- Shuts the underside of a micro servo and keeps its inner parts from dropping. See-through blue, used in damp air.
- Datum: middle of the base, x toward the output. The case above, 20 x 8.75 mm outside, meets it at z = 5.0, with 1.1 mm holes at (±8.9, ±3.3).
- Two 1.0 mm screws enter from below at (8.9, -3.3) and (-8.9, 3.3). Their heads, 1.7 x 0.65 mm, must not stand below the base.
- Motor: 6 mm across, 5.8 over its lowest 1.0 mm, x = -6, lower end at z = 1.3.
- Board: 10 x 6.7 mm, centred at x = 2.8, underside at 5.0. Notches 1.3 mm wide in both long edges at x = 4.6 reach in to y = ±2.15.
- Potentiometer above the board: 5.9 mm wide, centred on y = 0, from x = 1.0 to 9.0, underside at 8.4.
- Lead: three 0.8 mm cores side by side, out at the +x end; a tongue 2.4 mm wide, which ends at z = 1.5, presses on them from above.
- Outline within 20.5 x 9.2 mm.
- 500,000 a year. Thin walls need an easy-flowing plastic.

The cover must back three parts yet still seat on its own rim. The backing for the motor and potentiometer therefore stops 0.2 mm short: a pad at z = 1.1 under the motor, and two 1.1 mm posts at y = ±2.8, up to 8.2, under the potentiometer. The posts pass through the board's notches. Ribs on the long walls end at 5.0: two pairs form the board's ledges, and a third, under the notches, braces the posts.

Corner notches 1.4 mm high take the 0.65 mm screw heads well inside the base. The heads clamp on the corner posts above them. Plain 1.0 mm pegs locate the other two corners.

The end wall has a slot 2.6 mm wide down to the 0.9 mm floor, which fits the 2.4 mm flat lead and the tongue. One lower corner at the output end is cut off at a slant.

SAN is clear and fills the 0.9 mm walls. The cover is injection moulded with its rim at the parting plane; the walls have half a degree of draft.

The model, in FreeCAD:

```python
"""Bottom cover."""

import math
import FreeCAD as App
import Part
from FreeCAD import Vector

OUTPUT_X = 5.6
PIN_B_X = OUTPUT_X - 4.4
PIN_A_X = PIN_B_X - 4.0
MOTOR_X = PIN_A_X - 3.2
CASE_L, CASE_W, CORNER_R, WALL = 20, 8.75, 0.3, 0.9
DRAFT, INSIDE_R = 0.5, 0.25
LOWER_SEAM = 5
INNER_L, INNER_W = CASE_L - 2 * WALL, CASE_W - 2 * WALL
CORNER_X, CORNER_Y, POST_R, POST_CORNER_R = 8.9, 3.3, 1.0, 0.7
SCREWS = [(CORNER_X, -CORNER_Y), (-CORNER_X, CORNER_Y)]
PEGS = [(CORNER_X, CORNER_Y), (-CORNER_X, -CORNER_Y)]
POST_HOLE_D, PEG_D, PEG_L, PEG_NOSE = 1.1, 1.0, 1.5, 0.3
SLIP = 0.05  # margin for picking the edges at the floor
GAP = 0.2  # between pieces that must not touch or bind
LEAD_IN = 0.1
EDGE_R = 0.15
RIB_T, RIB_Y = 0.7, 3.0
BOARD_RIBS_X = (-0.4, 6.4)
PROP_X, PROP_Y, PROP_D = 4.6, 2.8, 1.1  # two posts under the potentiometer
MOTOR_PAD_D = 2.4  # under the motor
SLOT_W = 2.6
NOTCH_R, NOTCH_H, NOTCH_WALL = 0.95, 1.4, 0.5
FACET = (1.9, 1.0, 1.4)  # cut off the lower back corner under the output
MOTOR_D = 6
MOTOR_L = 10
MOTOR_TOP = 11.3  # height of the motor's upper face
POT_H = 2.6
POT_TOP = 11
BOARD_Z = LOWER_SEAM


def rounded(x, y, z, length, width, r):
    """A level wire round a rectangle with rounded corners."""
    dx, dy = length / 2 - r, width / 2 - r
    centers = [(x - dx, y - dy, 180), (x + dx, y - dy, 270), (x + dx, y + dy, 0), (x - dx, y + dy, 90)]
    arcs = []
    for cx, cy, start in centers:
        angles = [math.radians(start + a) for a in (0, 45, 90)]
        arcs.append([Vector(cx + r * math.cos(a), cy + r * math.sin(a), z) for a in angles])
    edges = []
    for i, arc in enumerate(arcs):
        edges.append(Part.Arc(*arc).toShape())
        edges.append(Part.LineSegment(arc[2], arcs[(i + 1) % 4][0]).toShape())
    return Part.Wire(edges)


def prism(x, y, z0, z1, length, width, r):
    """A straight block with rounded corners."""
    return Part.Face(rounded(x, y, z0, length, width, r)).extrude(Vector(0, 0, z1 - z0))


def drafted(x, y, z0, z1, length, width, r, taper=DRAFT):
    """A block with rounded corners, drawn from z0 out to z1 with the mould's draft."""
    inset = abs(z1 - z0) * math.tan(math.radians(taper))
    start = rounded(x, y, z0, length, width, r)
    end = rounded(x, y, z1, length - 2 * inset, width - 2 * inset, r - inset)
    return Part.makeLoft([start, end], True, True)


def boss(x, y, z0, z1, d, taper=DRAFT):
    """A round boss or hole, d across at z0, that narrows toward z1."""
    length = z1 - z0
    if taper:
        top_r = d / 2 - length * math.tan(math.radians(taper))
        return Part.makeCone(d / 2, top_r, length, Vector(x, y, z0))
    return Part.makeCylinder(d / 2, length, Vector(x, y, z0))


def rib(x, y, z0, z1, length, width):
    """A rib or slot, length by width at z0, that narrows toward z1."""
    height = abs(z1 - z0)
    inset = height * math.tan(math.radians(DRAFT))
    dx, dy = length / 2, width / 2
    wedge = Part.makeWedge(-dx, 0, -dy, inset - dy, inset - dx, dx, height, dy, dy - inset, dx - inset)
    turn = 90 if z1 > z0 else -90
    wedge.Placement = App.Placement(Vector(x, y, z0), App.Rotation(Vector(1, 0, 0), turn))
    return wedge


def peg(x, y, z):
    """A locating peg with a tapered nose."""
    nose = z + PEG_L - PEG_NOSE
    return boss(x, y, z, nose, PEG_D, taper=0).fuse(boss(x, y, nose, z + PEG_L, PEG_D, taper=25))


def case_block(z0, z1):
    return drafted(0, 0, z0, z1, CASE_L, CASE_W, CORNER_R)


def room(mouth, floor):
    """The hollow of a case part from its open side, which leaves a post in each corner."""
    hollow = rib(0, 0, mouth, floor, INNER_L, INNER_W)
    post_l, post_w = CASE_L - 2 * (CORNER_X - POST_R), CASE_W - 2 * (CORNER_Y - POST_R)
    for x in (-CASE_L / 2, CASE_L / 2):
        for y in (-CASE_W / 2, CASE_W / 2):
            hollow = hollow.cut(drafted(x, y, mouth, floor, post_l, post_w, POST_CORNER_R, taper=-DRAFT))
    return hollow.makeFillet(INSIDE_R, [e for e in hollow.Edges if abs(e.CenterOfMass.z - floor) < SLIP])


def side_ribs(x, z0, z1):
    """A rib on each long wall."""
    depth = CASE_W / 2 - WALL / 2 - RIB_Y
    return [rib(x, side * (RIB_Y + depth / 2), z0, z1, RIB_T, depth) for side in (-1, 1)]


cover = case_block(LOWER_SEAM, 0)
cover = cover.makeFillet(EDGE_R, [e for e in cover.Edges if abs(e.CenterOfMass.z) < SLIP])
cover = cover.cut(room(LOWER_SEAM, WALL))

# Corner notches for the screw heads
for x, y in SCREWS:
    out_x, out_y = math.copysign(1, x), math.copysign(1, y)
    pad = NOTCH_R + NOTCH_WALL + WALL / 2
    pad_x, pad_y = x + out_x * (WALL - pad) / 2, y + out_y * (WALL - pad) / 2
    backing = prism(pad_x, pad_y, WALL, NOTCH_H + NOTCH_WALL, pad + 0.2, pad + 0.2, 0.8)
    backing = backing.cut(Part.makeCylinder(MOTOR_D / 2, MOTOR_L, Vector(MOTOR_X, 0, 0)))
    cover = cover.fuse(backing).removeSplitter()
    notch_w = 2 * (2 + NOTCH_R)
    cover = cover.cut(prism(x + out_x * 2, y + out_y * 2, 0, NOTCH_H, notch_w, notch_w, NOTCH_R))
    cover = cover.cut(boss(x, y, NOTCH_H, LOWER_SEAM, POST_HOLE_D, taper=0))

added = [peg(x, y, LOWER_SEAM) for x, y in PEGS]

# A pad backs the motor, and two posts through the board's notches back the potentiometer; they stand clear, and the cover seats on its rim
added.append(boss(MOTOR_X, 0, WALL, MOTOR_TOP - MOTOR_L - GAP, MOTOR_PAD_D, taper=30))
prop_top = POT_TOP - POT_H - GAP
for y in (-PROP_Y, PROP_Y):
    prop = boss(PROP_X, y, WALL, prop_top, PROP_D)
    added.append(prop.makeChamfer(LEAD_IN, [e for e in prop.Edges if abs(e.CenterOfMass.z - prop_top) < SLIP]))

# Ledges of the board and braces of the two posts, slot of the lead, corner facet
for x in (*BOARD_RIBS_X, PROP_X):
    added.extend(side_ribs(x, WALL, BOARD_Z))
cover = cover.multiFuse(added).removeSplitter()
cover = cover.cut(rib((CASE_L - WALL) / 2, 0, LOWER_SEAM, WALL, 2 * WALL, SLOT_W))
slope = Vector(1 / FACET[0], 1 / FACET[1], -1 / FACET[2])
cover = cover.cut(Part.makeCylinder(5, 5, Vector(CASE_L / 2, CASE_W / 2, FACET[2]), slope))

result = cover.removeSplitter()
Part.show(result)
```
